At the top of a sliding, hollow vacuum stem, one part must stop the rod from leaving its sleeve and connect the hose. The datum is the rod's top end, level with the sleeve's top face when the stem is fully out.

- Rod: 9.94 outside, tapped M8x1 with 11 of full thread, 4 mm air bore beneath.
- Sleeve: brass, with a flat ring from 10.6 to 14 diameter that lands on this part with 2,400 N.
- Hose fitting: G1/8 with a stud 8 long, from above.
- M16x1.5 nuts, core 14.38, must pass over the part once it is fitted.
- Height above the datum: 25 at most.
- Fitted once, at 4 N m, with a high-strength thread compound that locks and seals it, and never removed.
- Dust and damp; 1,500 a year.

The nuts set the width. Hexagon bar of 13 across flats would measure 15 over its corners, so these are turned to 14.2 and pass the 14.38 core. The flats remain for the spanner. Free-cutting steel suits the turning and tapping, and plating keeps off damp.

The G1/8 port has 8.5 of full thread for the 8 mm stud, and its drill runs 13 deep. At a height of 21 this leaves about 6.5 mm of solid base round the air hole, under the drill's cone. The port's wall is 1.6 at the flats.

The flat underside meets the sleeve on about 55 mm², 44 MPa at 2,400 N. Below it the M8x1 stud is 11 long, with a rounded relief of 6.6 diameter under the shoulder. With the 4 mm bore, that neck has 21.6 mm², on which 2,400 N makes 111 MPa. Tightening at 4 N m already pulls it with about 2,500 N (4 N m over 0.2 × 8 mm), or 116 MPa. Together they make 227 MPa at most, the highest pull stress in the part; cold-drawn free-cutting steel yields at about 400.

The part in CadQuery (millimetres):

```python
"""Long cap."""

import math
import cadquery as cq

G1_8 = dict(d=9.728, pitch=0.907, drill=8.8)  # ISO 228
M8_FINE = dict(d=8, pitch=1, drill=7)  # ISO 261
TAP_LEAD = 2.5  # pitches that a tap runs past the full thread
CHIP_ROOM = 1.5  # pitches drilled past the tap in a blind hole
MOUTH = 0.4  # chamfer at a tapped or sealing mouth
HEX_CHAMFER = 30  # degrees
DRILL_POINT = 118  # degrees
STUD_EXTRA = 3  # a stud is this much longer than thick, and so engages one diameter
TIP_CHAMFER = 0.7
RELIEF_DEPTH = 0.7
RELIEF_WIDTH = 2.5
RELIEF_RADIUS = 0.8
RELIEF_ANGLE = 30  # degrees
RELIEF_RAMP = RELIEF_DEPTH / math.tan(math.radians(RELIEF_ANGLE))
SLEEVE_BORE = 10  # reamed H7
ROD_BORE = 4
ROD_PLAY = 0.06  # running fit in the sleeve, of which the chrome takes 0.02
ROD_D = SLEEVE_BORE - ROD_PLAY
CAP_FLATS = 13
CAP_CORNERS = 14.2  # turned, so that the nuts, whose core is 14.38, pass over the cap
CAP_THREAD = M8_FINE
CAP_PORT_DEPTH = 8.5  # full thread, for the stud of 8 of ISO 1179
LONG_CAP = dict(flats=CAP_FLATS, height=21)


def stud_length(thread):
    return thread["d"] + STUD_EXTRA


def tap_depth(thread, full):
    """Of the tap's tip, for that depth of full thread."""
    return round(full + TAP_LEAD * thread["pitch"], 1)


def drill_depth(thread, full):
    return math.ceil(tap_depth(thread, full) + CHIP_ROOM * thread["pitch"])


def drill_point(d):
    return d / 2 / math.tan(math.radians(DRILL_POINT / 2))


def half_section(*corners):
    """A closed outline of (radius, z) corners, to be revolved about z; a third number rounds that corner."""
    section = cq.Sketch().polygon([corner[:2] for corner in (*corners, corners[0])])
    for radius, z, blend in (corner for corner in corners if len(corner) == 3):
        nearest = cq.selectors.NearestToPointSelector((radius, z, 0))
        section = section.vertices(nearest).fillet(blend).reset()
    return section


def stud_outline(thread):
    """A hollow stud that hangs under z = 0: bore, tip, thread and relief."""
    r, bore, length = thread["d"] / 2, ROD_BORE / 2, stud_length(thread)
    return [
        (bore, MOUTH - length),
        (bore + MOUTH, -length),
        (r - TIP_CHAMFER, -length),
        (r, TIP_CHAMFER - length),
        (r, -RELIEF_WIDTH),
        (r - RELIEF_DEPTH, RELIEF_RAMP - RELIEF_WIDTH, RELIEF_RADIUS),
        (r - RELIEF_DEPTH, 0, RELIEF_RADIUS),
    ]


def blind_thread(thread, top, full, mouth):
    """The half section of a hole that is drilled, countersunk and tapped down from z = top."""
    r, core = thread["d"] / 2, thread["drill"] / 2
    tapped, drilled = top - tap_depth(thread, full), top - drill_depth(thread, full)
    return half_section(
        (0, top),
        (r + mouth, top),
        (r, top - mouth),
        (r, tapped),
        (core, tapped),
        (core, drilled),
        (0, drilled - drill_point(thread["drill"])),
    )


def hexagon(size, corners):
    """A length of hexagon bar on z = 0, that wide across its corners, which are chamfered on top."""
    land, corner, height = size["flats"] / 2, corners / 2, size["height"]
    drop = (corner - land) * math.tan(math.radians(HEX_CHAMFER))
    turned = (
        cq.Workplane("XZ")
        .placeSketch(half_section((0, 0), (corner, 0), (corner, height - drop), (land, height), (0, height)))
        .revolve(360, (0, 0, 0), (0, 1, 0))
    )
    return (
        cq.Workplane("XY")
        .polygon(6, size["flats"] / math.cos(math.radians(30)))
        .extrude(height)
        .intersect(turned)
    )


size = LONG_CAP

# air passage and stud
stud = (
    cq.Workplane("XZ")
    .placeSketch(half_section(*stud_outline(CAP_THREAD), (ROD_D / 2, 0), (ROD_BORE / 2, RELIEF_WIDTH)))
    .revolve(360, (0, 0, 0), (0, 1, 0))
)
part = hexagon(size, CAP_CORNERS).faces(">Z").workplane().hole(ROD_BORE).union(stud)

# hose port
port = (
    cq.Workplane("XZ")
    .placeSketch(blind_thread(G1_8, size["height"], CAP_PORT_DEPTH, MOUTH))
    .revolve(360, (0, 0, 0), (0, 1, 0))
)
result = part.cut(port)
```
